A printed nylon battery dock hangs under a 5 mm aluminium deck on two M4 screws, put in from above through 5.5 mm holes. Each screw needs a lasting thread in the dock.

- The dock's floor is 8 mm thick and lies against the deck.
- The battery slides past 0.5 mm below that floor, so nothing may stand out of it.
- Dock and battery weigh about 1 kg. Allow for knocks of 20 g, which is 100 N on each screw, downward.
- The screws must stay tight for years, although nylon creeps under steady pressure.
- The thread must not turn in the dock while the screw is driven.
- The screw reaches 5.2 mm below the deck's underside.

Required: 400 a year, for dry indoor use.

If the screw squeezed the nylon, creep would slacken it. The insert is therefore as long as the floor is thick, 8 mm, and its upper end bears directly on the deck. That end is 7.4 mm across, wider than the 5.5 mm hole. The screw clamps brass to aluminium, and the nylon carries only the weight of dock and battery.

The length alone doesn't make that sure. If the flange were as thick as its recess in the floor is deep, 1.5 mm, the brass above it would be 6.5 mm long, just like the nylon around it, and a print can come out 0.2 mm thicker. The screw would then squeeze the nylon after all. The flange is therefore 1.2 mm thick, so that 6.8 mm of brass reaches the deck before even 6.7 mm of nylon. A dock of true size can hang 0.3 mm clear of the deck; the battery hangs on the dock and goes down with it, so the gap between them stays.

The weight of dock and battery hangs on this flange at the lower end, 11 mm across. Outside the knurl, its ring of 40 mm² puts 2.5 MPa on the nylon at 100 N. The flange sinks into the floor, so the battery's way stays clear.

The insert is pressed in from below, so the load pushes the flange against the nylon instead of drawing the insert out. The body has a straight knurl against turning, 8.4 mm across, with a small chamfer to start it. A plain body 0.04 mm over its 8 mm hole would be too little: a printed hole can be 0.2 mm wide of its size, and the insert could turn. The knurl's teeth still bite 0.1 mm deep in such a hole. A neck beside the flange lets the knurl run out.

C360 brass turns, knurls and taps in one chucking. The M4 thread runs right through.

CAD program (build123d, mm):

```python
"""Dock insert. Pressed in from below. Its screw draws its end, z = 0, against the deck, and the dock hangs on its flange."""

import math
from build123d import *

KNURL, TEETH, GROOVE = 0.4, 32, 0.5  # over the dock's hole, on the diameter; number of teeth; side of the square that cuts between them
DOCK_T = 8
INSERT_D, INSERT_FLANGE = 8, (11, 1.5)  # the dock's hole, and the flange's width and recess; wider than the deck's 5.5 mm screw holes, so that it bears on the deck
BRASS_FIRST = 0.3  # the flange is so much thinner than its recess, so that the brass reaches the deck before the nylon of a thick print


def outline(corners, plane=Plane.XY):
    """A face through corners (u, v) or (u, v, corner radius)."""
    face = Face(Wire.make_polygon([c[:2] for c in corners]))
    for c in (c for c in corners if len(c) > 2 and c[2]):
        face = face.fillet_2d(c[2], [min(face.vertices(), key=lambda v: math.hypot(v.X - c[0], v.Y - c[1]))])
    return plane * (face if face.normal_at().Z > 0 else -face)


def section(corners):
    """Half the section of a round piece, through corners (radius, z)."""
    return outline(corners, Plane.XZ)


INSERT_R = (INSERT_D + KNURL) / 2  # over the knurl's teeth
NECK_R, FLANGE_TOP = INSERT_R - 0.4, INSERT_FLANGE[1] - BRASS_FIRST - DOCK_T  # the neck lies just under the knurl's grooves
INSERT_OUTSIDE = [(INSERT_R - 0.5, 0), (INSERT_R, -0.5), (INSERT_R, FLANGE_TOP + 0.5), (NECK_R, FLANGE_TOP + 0.5), (NECK_R, FLANGE_TOP),
                  (INSERT_FLANGE[0] / 2, FLANGE_TOP), (INSERT_FLANGE[0] / 2, -DOCK_T)]

with BuildPart() as dock_insert:
    revolve(section([(4 / 2, 0), *INSERT_OUTSIDE, (4 / 2, -DOCK_T)]), Axis.Z)
    with BuildSketch():
        with PolarLocations(INSERT_R, TEETH):
            Rectangle(GROOVE, GROOVE, rotation=45)
    extrude(amount=FLANGE_TOP + 0.2, mode=Mode.SUBTRACT)  # straight knurl, which runs out in the neck

result = dock_insert.part
```
